Saline runs down the rear panel of a surgical cart, and the mains inlet sits in its way. We need something on the panel that leads drips past the inlet on both sides. Take the inlet's centre as datum. Its frame is 51 mm wide and 32 mm high and stands 2 mm proud; its switch stands 5 mm proud. A fan louvre begins 43 mm above the datum, and the panel's nearer side edge is 51 mm away. The panel is white flame-retardant ABS (UL 94 V-0), 3 mm thick, nearly upright, and must not get any more holes. It is wiped with disinfectant. There is no load beyond a knock from a cleaning cloth. 200 a year, with no tooling.

A level ledge would hold water and let it spill over the front, so this is a gable. It rises 10 mm over each half of its width, a slope of about 15 degrees, and sheds water both ways.

It is 76 mm wide and reaches 12.5 mm past the inlet's frame on each side. It stands 10 mm proud of the panel, twice as far as the switch. The limbs are 6 mm high. With its feet 18 mm above the inlet's centre it clears the frame by 2 mm, and its peak, at 34 mm, stays 9 mm below the louvre.

I mill it on a CNC router from 10 mm white ABS sheet, also V-0, which needs no tooling; its one inside corner has a radius of 5 mm and takes a 6 mm cutter. A laser would melt and char ABS this thick, and the fumes contain hydrogen cyanide. The same plastic as the panel can be joined to it with solvent cement, so the panel gets no holes. The corners are rounded for wiping.

The part in FreeCAD (millimetres):

```python
"""Inlet eave. z = 0 on the panel, y points up; the origin lies midway between the feet, 18 mm above the inlet's centre."""

import FreeCAD as App
import Part
from FreeCAD import Vector

EAVE = (76, 6, 10)
EAVE_RISE = 10


def upright_edges(shape, x):
    """The edges along z at a distance x from the middle."""
    return [
        e for e in shape.Edges
        if abs(e.BoundBox.ZLength - proud) < 1e-3 and abs(abs(e.CenterOfMass.x) - x) < 1e-3
    ]


(width, leg, proud), rise = EAVE, EAVE_RISE
corners = [(-width / 2, 0), (0, rise), (width / 2, 0), (width / 2, leg), (0, rise + leg), (-width / 2, leg)]
points = [Vector(x, y, 0) for x, y in corners]
part = Part.Face(Part.makePolygon(points + points[:1])).extrude(Vector(0, 0, proud))
part = part.makeFillet(2, upright_edges(part, width / 2))
part = part.makeFillet(5, upright_edges(part, 0))

result = part
Part.show(result)
```
